A spindle passes through a slot in a fixed belt-guard plate and moves sideways with its slide. Coolant and fingers must be kept out of the slot wherever the spindle stands.

Datum: spindle axis in mid-stroke; distances out are from the slide's side face.
- Guard plate: near face 52 out. Its slot is 96 wide and 50 high, centred on the axis.
- Spindle: 45 mm diameter here, turning at up to 282 rpm.
- Slide: moves 25 each way at most. Two M5 threads in its side face lie 50 to each side of the axis and 74 below it.
- A bearing cap's screws reach 10 out from the same face.
- No load except splash and handling.
- Must come off without special tools.

Quantity: 20 a year.

The shield rides with the slide, so its hole can fit closely round the spindle while its sheet covers the slot. It is one piece of 1.5 mm S235, laser-cut, bent twice and painted; nothing loads it.

The bends make a Z: a foot on the slide's side face, a shelf that steps outward, and an upright sheet whose outer face is 50 mm out. That leaves 2 mm to the guard plate and passes well clear of the cap's screws.

Width follows from the stroke. The slot reaches 48 mm from its middle and the slide moves 25, so half the width must exceed 73; I make it 78, which still laps 5 mm at both ends. Above the axis the sheet reaches 36 mm, 11 past the slot's edge.

The spindle's hole is 49 mm, 2 mm clear all round. Two 5.5 mm holes take the screws.

CAD program (FreeCAD, mm):

```python
"""Slot shield. Rides with the slide, and keeps the guard plate's slot shut round the spindle.

The spindle's axis is the X axis, and Z is up. X points out from the slide's middle, so the slide's side face lies at x = 114.
"""

import FreeCAD as App
import Part
from FreeCAD import Vector
from math import sin, tan

X = Vector(1, 0, 0)
CLEAR = {3: 3.4, 4: 4.5, 5: 5.5, 6: 6.6, 8: 9, 10: 11, 12: 13.5}  # clearance holes
NOSE_SEAL = (45, 60, 7)
GUARD_T = 1.5
GUARD_BEND = 2 * GUARD_T
SLIDE_HALF = 114
SHIELD_X, SHIELD_HALF, SHIELD_Z, SHIELD_SCREWS = 162.5, 78, (-82, -58, 36), [(-50, -74), (50, -74)]


def corner(before, point, after, r):
    if not r:
        return (point,)
    a, b = (before - point).normalize(), (after - point).normalize()
    half = a.getAngle(b) / 2
    return point + a * (r / tan(half)), point + (a + b).normalize() * (r / sin(half) - r), point + b * (r / tan(half))


def outline(corners, y):
    """A face across Y at y, from corners (x, z) or (x, z, radius)."""
    points = [Vector(c[0], y, c[1]) for c in corners]
    arcs = [corner(points[k - 1], points[k], points[(k + 1) % len(points)], sum(c[2:])) for k, c in enumerate(corners)]
    edges = []
    for arc, following in zip(arcs, arcs[1:] + arcs[:1]):
        if len(arc) == 3:
            edges.append(Part.Arc(*arc).toShape())
        edges.append(Part.LineSegment(arc[-1], following[0]).toShape())
    return Part.Face(Part.Wire(edges))


low, step, top = SHIELD_Z
section = outline([
    (SHIELD_X, top),
    (SHIELD_X, step, GUARD_BEND - GUARD_T),
    (SLIDE_HALF, step, GUARD_BEND),
    (SLIDE_HALF, low),
    (SLIDE_HALF + GUARD_T, low),
    (SLIDE_HALF + GUARD_T, step - GUARD_T, GUARD_BEND - GUARD_T),
    (SHIELD_X + GUARD_T, step - GUARD_T, GUARD_BEND),
    (SHIELD_X + GUARD_T, top),
], -SHIELD_HALF)
shield = section.extrude(Vector(0, 2 * SHIELD_HALF, 0))

holes = [Part.makeCylinder((NOSE_SEAL[0] + 4) / 2, GUARD_T, X * SHIELD_X, X)]
holes += [Part.makeCylinder(CLEAR[5] / 2, GUARD_T, Vector(SLIDE_HALF, y, z), X) for y, z in SHIELD_SCREWS]

result = shield.cut(holes)
Part.show(result)
```
